- Holds a small quartz window on the outside of a vacuum chamber, and an optical fibre port in front of it, so that the plasma's light can be read.
- Datum: the window's axis and the chamber's flat aluminium wall.
- The window is a disc 25 mm across and 4 mm thick. It covers a 16 mm sight hole and lies on an O-ring of 1.78 mm cord, whose groove in the wall is 1.35 mm deep, at a radius of 10.5 mm.
- The fibre port screws in on the axis with an M8 stud 8 mm long.
- The wall can be tapped 10 mm deep beside the window.
- Room: a gauge flange starts 22 mm above the axis, and a cover panel stands 55 mm in front of the wall.
- Vacuum presses the window inward with π × 10.5² × 0.101 = 35 N. At atmosphere the seal must still be squeezed.
- No clamping force may reach the quartz directly.
- Needed: 200 a year.

Quartz cracks when metal is screwed down on it, so the clamp must seat on the wall and leave the window to its seal. It is a 52 x 36 x 30 mm block of 6061-T6, milled and anodised black.

- **Window seat:** 25.4 mm across and 4.15 mm deep for a 4 mm disc. The 0.15 mm of float means that the screws load the glass only through the O-ring. Squeeze is (1.78 − 1.35 − 0.15) / 1.78 = 16% at atmosphere, and up to 24% once the vacuum draws the window in.
- **Fibre port:** an M8 thread runs through the block on the window's axis, so the port looks straight through the sight hole.
- **Screws:** two M4 stand 20 mm either side of the axis, clear of the seat. Their heads are sunk 21 mm, so 16 mm screws grip 9 mm of clamp and 7 mm of wall.
- **Height:** 36 mm leaves 4 mm below the gauge flange.

CAD program (build123d, mm):

```python
"""Window clamp."""

from functools import cache
from build123d import *

Z = Vector(0, 0, 1)
O = Vector(0, 0, 0)
BOTH = (-1, 1)
WINDOW_D = 25
WINDOW_SEAT = 4.15
WINDOW_SCREW_X = 20
CLEARANCE = {3: 3.4, 4: 4.5, 5: 5.5, 6: 6.6, 8: 9, 10: 11}
CAP_HEAD = {3: (5.5, 2.5), 4: (7, 3), 5: (8.5, 4), 6: (10, 5), 10: (16, 8)}  # across, key


def aim(at, way, x=None):
    """The place at a point whose z runs along way."""
    return Plane(at, x_dir=x, z_dir=way).location


def about(size, middle=0):
    return middle - size / 2, middle + size / 2


def rod(d, places, way, length, mode=Mode.ADD):
    with Locations(*[aim(at, way) for at in places]):
        Cylinder(d / 2, length, align=(Align.CENTER, Align.CENTER, Align.MIN), mode=mode)


def drill(d, places, way, depth):
    rod(d, places, way, depth, Mode.SUBTRACT)


def tap(thread, places, way, depth):
    drill(thread, places, way, depth)


def clear(thread, places, way, depth, sunk=0):
    """Clearance holes, counterbored for a cap screw if sunk."""
    drill(CLEARANCE[thread], places, way, depth)
    if sunk:
        drill(CAP_HEAD[thread][0] + 1, places, way, sunk)


def raise_sketch(sketch, span, plane=Plane.XY, mode=Mode.ADD):
    add(extrude(plane.offset(span[0]) * sketch, amount=span[1] - span[0], dir=plane.z_dir, mode=Mode.PRIVATE), mode=mode)


def block(xs, ys, zs, r=0, along="z", mode=Mode.ADD):
    """A block between limits; r rounds the edges along one axis."""
    plane, us, vs, span = {"x": (Plane.YZ, ys, zs, xs), "y": (Plane.ZX, zs, xs, ys), "z": (Plane.XY, xs, ys, zs)}[along]
    with BuildSketch() as outline:
        with Locations((sum(us) / 2, sum(vs) / 2)):
            RectangleRounded(us[1] - us[0], vs[1] - vs[0], r) if r else Rectangle(us[1] - us[0], vs[1] - vs[0])
    raise_sketch(outline.sketch, span, plane, mode)


@cache
def make_window_clamp():
    with BuildPart() as clamp:
        block(about(52), about(36), (0, 30), 4)
        drill(WINDOW_D + 0.4, [O], Z, WINDOW_SEAT)
        tap(8, [O], Z, 30)
        clear(4, [(s * WINDOW_SCREW_X, 0, 30) for s in BOTH], -Z, 30, 21)
    return clamp.part


result = make_window_clamp()
```
